- Clamps four quadcopter arms from above and carries the electronics.
- Datum: centre of the motors; x across, y aft.
- M3 clamp bolts come from below at (±22.1, ±20.2) and must find a thread here. Each pulls 1,300 N. Their ends reach 4 mm above the arms.
- M3 board screws rise at (±15.25, ±15.25).
- Centre bay: also a 20 mm M2 square at the datum, and a 25.5 mm M2 square for a 33 mm board that must clear the M3 screws.
- Rear bay, centred at y = 51.3: squares of 30.5 mm (M3), 25.5 and 20 mm (M2).
- Standoffs on M3 screws at (±15, 29.3) and (±16, 77).
- Two longer standoffs, 5.5 mm across flats, rise from below at (±12, -30.5) and must pass clear of the front edge.
- Wires need tying down.
- It must be light and must not short a bare wire.
- A thousand a year.

Boards and bare wires lie on this plate, so it is phenolic laminate, 2.5 mm thick and routed.

At each clamp bolt a 4.2 mm hole takes a press nut from above, in a recess 5.8 mm wide and 0.2 mm deep. The bolt pulls the nut's collar down onto the plate. Pressure under the collar is about 1,300 / 10.8 = 120 MPa, so creep has to be tested.

A 25.5 mm square set straight would put its 33 mm board over the M3 screws. It therefore stands on its corner, centred at y = 1.5, and the board clears the screws by 2.5 mm.

The plate is widest at the clamp bolts and narrows to a tail for the rear bay. Windows between the hole patterns save mass. Four slots of 4.4 × 2.4 mm take cable ties.

The part in FreeCAD (millimetres):

```python
"""Upper plate."""

import math
import FreeCAD as App
import Part
from FreeCAD import Vector

PLATE_T = 2.5
EDGE_BREAK = 0.25
M3_HOLE = 3.2
M2_HOLE = 2.2
NUT_HOLE, NUT_SEAT_D = 4.2, 5.8
PLATE_NUT_SINK = 0.2
STACK = 30.5
MID_STACK, SMALL_STACK = 25.5, 20
REAR_STACK_Y = 51.3
DIAMOND_Y = 1.5
ARM_ANGLE = 36
ARM_COS, ARM_SIN = math.cos(math.radians(ARM_ANGLE)), math.sin(math.radians(ARM_ANGLE))
STACK_TO_BOLT = 8.5
BOLT = (STACK / 2 + STACK_TO_BOLT * ARM_COS, STACK / 2 + STACK_TO_BOLT * ARM_SIN)
QUARTERS = [(1, -1), (-1, -1), (1, 1), (-1, 1)]
MID_POST = (15, 29.3)
TAIL_POST = (16, 77)
UPPER_OUTLINE = [(0, -19, 14), (10, -22, 10), (19.5, -31, 7), (31, -22, 7), (22, -5.5, 18), (22, 6, 18), (29.8, 20.5, 5), (21.5, 30.5, 18), (17.6, 42, 25), (17.4, 63.5, 3), (19.8, 67.5, 3),
                 (19.8, 81, 3.5), (12, 82, 6), (5, 85.5, 1.5), (0, 78, 1.5)]
UPPER_KITES = [[(0, 22, 3), (8.5, 31.5, 1.5), (0, 37, 4)], [(0, 50.8, 1.3), (8.6, 69.3, 2), (0, 74.3, 4)]]
UPPER_SLOT = [(3, 42.5, 1.3), (12.7, 50, 2.5), (12.7, 60.5, 1.3)]
UPPER_TIE_SLOT, UPPER_TIES = (4.4, 2.4), [((20.3, -10.6), 110), ((7.3, 79), 160)]  # place and angle


def rounded(corners):
    """A face inside corners (x, y, radius)."""
    points = [Vector(x, y, 0) for x, y, r in corners]
    arcs = []
    for i, corner in enumerate(points):
        r = corners[i][2]
        back = (points[i - 1] - corner).normalize()
        ahead = (points(i + 1) if callable(points) else points[(i + 1) % len(points)]) - corner
        ahead.normalize()
        half_angle = back.getAngle(ahead) / 2
        inward = (back + ahead).normalize()
        reach = r / math.tan(half_angle)
        arcs.append((corner + back * reach,
                     corner + inward * (r / math.sin(half_angle) - r),
                     corner + ahead * reach))
    edges = []
    for i, (start, middle, end) in enumerate(arcs):
        edges.append(Part.Arc(start, middle, end).toShape())
        edges.append(Part.LineSegment(end, arcs[(i + 1) % len(arcs)][0]).toShape())
    return Part.Face(Part.Wire(edges))


def across(half):
    """Completes a half outline about the Y axis."""
    return half + [(-x, y, r) for x, y, r in reversed(half) if x]


def both_sides(corners):
    return [corners, [(-x, y, r) for x, y, r in corners]]


def pairs(*points):
    return [(side * x, y) for x, y in points for side in (1, -1)]


def square(pitch, y=0):
    return [(sx * pitch / 2, y + sy * pitch / 2) for sx, sy in QUARTERS]


BOLTS = [(sx * BOLT[0], sy * BOLT[1]) for sx, sy in QUARTERS]
SHORT_POSTS = pairs(MID_POST, TAIL_POST)
CENTRE_M2 = square(SMALL_STACK) + [((x - y) / math.sqrt(2), DIAMOND_Y + (x + y) / math.sqrt(2)) for x, y in square(MID_STACK)]
REAR_M2 = square(MID_STACK, REAR_STACK_Y) + square(SMALL_STACK, REAR_STACK_Y)


def tie_slots(size, places):
    """Slots for cable ties, on both sides."""
    r = size[1] / 2
    s = size[0] / 2 - r
    slot = Part.Face(Part.Wire([
        Part.LineSegment(Vector(-s, -r, 0), Vector(s, -r, 0)).toShape(),
        Part.Arc(Vector(s, -r, 0), Vector(s + r, 0, 0), Vector(s, r, 0)).toShape(),
        Part.LineSegment(Vector(s, r, 0), Vector(-s, r, 0)).toShape(),
        Part.Arc(Vector(-s, r, 0), Vector(-s - r, 0, 0), Vector(-s, -r, 0)).toShape(),
    ])).extrude(Vector(0, 0, 2 * PLATE_T + 2))
    slots = []
    for (x, y), angle in places:
        for side in (1, -1):
            turned = slot.rotated(Vector(0, 0, 0), Vector(0, 0, 1), side * angle)
            slots.append(turned.translated(Vector(side * x, y, -PLATE_T)))
    return slots


def holes(diameter, places):
    return [Part.makeCylinder(diameter / 2, PLATE_T + 2, Vector(x, y, -1)) for x, y in places]


plate = rounded(across(UPPER_OUTLINE)).extrude(Vector(0, 0, PLATE_T))
top_edges = [e for e in plate.Edges if e.CenterOfMass.z > PLATE_T - 0.01]
plate = plate.makeChamfer(EDGE_BREAK, top_edges)

cutters = [rounded(window).extrude(Vector(0, 0, PLATE_T))
           for window in [*map(across, UPPER_KITES), *both_sides(UPPER_SLOT)]]
cutters += tie_slots(UPPER_TIE_SLOT, UPPER_TIES)
cutters += holes(M3_HOLE, square(STACK) + square(STACK, REAR_STACK_Y) + SHORT_POSTS)
cutters += holes(NUT_HOLE, BOLTS)
cutters += [Part.makeCylinder(NUT_SEAT_D / 2, PLATE_NUT_SINK + 1, Vector(x, y, PLATE_T - PLATE_NUT_SINK)) for x, y in BOLTS]
cutters += holes(M2_HOLE, CENTRE_M2 + REAR_M2)

result = plate.cut(cutters)
Part.show(result)
```
